Two springs, one on each handle, meet midway and push a needle holder's handles apart. This one must hook into its partner.

Take the fixing screw's axis at the seat as datum, x toward the jaws and z off the seat. The screw is M1.6 with a 2.8 mm head. The seat is a flat bed 4.1 mm wide, reaching to about x 9; from there a trough hollows it out. At rest the springs cross at x 23.5, z 14.2, with 66 degrees between them. The partner is a strip 3.8 mm wide and 0.15 thick, with a window 2.2 mm wide and 4.2 long there.

Closing the handles presses the spring down toward its bed, thousands of times; the pair may ask at most 1 N of the fingers. When the handles spread about 2 degrees past rest, it must hold them. It is unhooked by hand for washing and steaming. 1,500 a year.

Low force and a large stroke call for thin strip: full-hard 301 stainless, 0.15 mm thick, laser cut and rolled. At 3.8 mm wide it lies inside the 4.1 mm bed.

From its foot the leaf curves through 51 degrees at 21 mm radius, then runs straight to the crossing. It is rolled tighter than it sits, to 19.5 mm, so that it already pushes at rest. Pressed flat it sees 193,000 × 0.075/19.5 = 742 MPa, below the strip's yield of 965 MPa, and the bed stops it from bending further.

The end is a tongue. Its 2 mm neck slides in the 2.2 mm window, and the full-width shoulders behind the neck push on the partner. The T-head is 3.4 mm wide: too wide for the window as it sits, but short enough to pass its 4.2 mm length when twisted. So it is hooked and unhooked without tools.

The model, in FreeCAD:

```python
"""Tongue leaf."""

from math import radians, sin, tan
import FreeCAD as App
import Part
from FreeCAD import Vector

OPEN = 11.8  # degrees between the handles at rest
GRIP_SIDE = 3.9
FLUTE_DEEP = 0.4
CLEAR = 1.7
LEAF_X, LEAF_W, LEAF_FOOT, LEAF_R, LEAF_ANGLE = 157.5, 3.8, 2, 21, 51
LEAF_T = 0.15
TONGUE_TIP = 4.6
CORNER = 0.3
TONGUE_W, TONGUE_L, TONGUE_HEAD = 2, 2.6, 3.4  # neck and T-head
X, Y, Z = Vector(1, 0, 0), Vector(0, 1, 0), Vector(0, 0, 1)
LEAF_SEAT = (
    App.Placement(Vector(LEAF_X, FLUTE_DEEP, 0), App.Rotation(X, 90))
    * App.Placement(Vector(0, 0, 0), App.Rotation(Z, 180))
)
UPPER = App.Placement(Vector(0, 0, GRIP_SIDE), App.Rotation(Z, OPEN / 2))


def along_leaf(angle):
    """The middle of the strip, so many degrees round a leaf's curve."""
    centre = App.Placement(Vector(LEAF_FOOT, 0, LEAF_T / 2 + LEAF_R), App.Rotation(Y, -angle))
    return centre * App.Placement(Vector(0, 0, -LEAF_R), App.Rotation())


LEAF_END = along_leaf(LEAF_ANGLE)
CROSSING = (UPPER * LEAF_SEAT * LEAF_END).Base.y / sin(radians(LEAF_ANGLE + OPEN / 2))  # along the straight ends
SHOULDER = CROSSING - LEAF_T / 2 * tan(radians(LEAF_ANGLE + OPEN / 2))  # where the tongue bears on the slotted leaf


def tongue_end():
    """The head is twisted through the window; the shoulders push, and the head keeps the arms from falling open."""
    head = Part.makeBox(
        CROSSING + TONGUE_TIP - SHOULDER - TONGUE_L, TONGUE_HEAD, LEAF_T,
        Vector(SHOULDER + TONGUE_L, -TONGUE_HEAD / 2, -LEAF_T / 2),
    )
    upright = [e for e in head.Edges if abs(e.tangentAt(e.FirstParameter).z) > 0.9]
    head = head.makeFillet(CORNER, upright)
    strip = Part.makeBox(SHOULDER, LEAF_W, LEAF_T, Vector(0, -LEAF_W / 2, -LEAF_T / 2))
    neck = Part.makeBox(SHOULDER + TONGUE_L, TONGUE_W, LEAF_T, Vector(0, -TONGUE_W / 2, -LEAF_T / 2))
    return strip.multiFuse([neck, head]).removeSplitter()


end = tongue_end()
end.Placement = LEAF_END

foot = (
    Part.makeCylinder(LEAF_W / 2, LEAF_T)
    .fuse(Part.makeBox(LEAF_FOOT, LEAF_W, LEAF_T, Vector(0, -LEAF_W / 2, 0)))
    .cut(Part.makeCylinder(CLEAR / 2, LEAF_T))
)

section = Part.Face(Part.makePolygon([
    Vector(LEAF_FOOT, -LEAF_W / 2, 0),
    Vector(LEAF_FOOT, LEAF_W / 2, 0),
    Vector(LEAF_FOOT, LEAF_W / 2, LEAF_T),
    Vector(LEAF_FOOT, -LEAF_W / 2, LEAF_T),
    Vector(LEAF_FOOT, -LEAF_W / 2, 0),
]))
bend = section.revolve(Vector(LEAF_FOOT, 0, LEAF_T / 2 + LEAF_R), Vector(0, -1, 0), LEAF_ANGLE)

result = foot.multiFuse([bend, end]).removeSplitter()
Part.show(result)
```
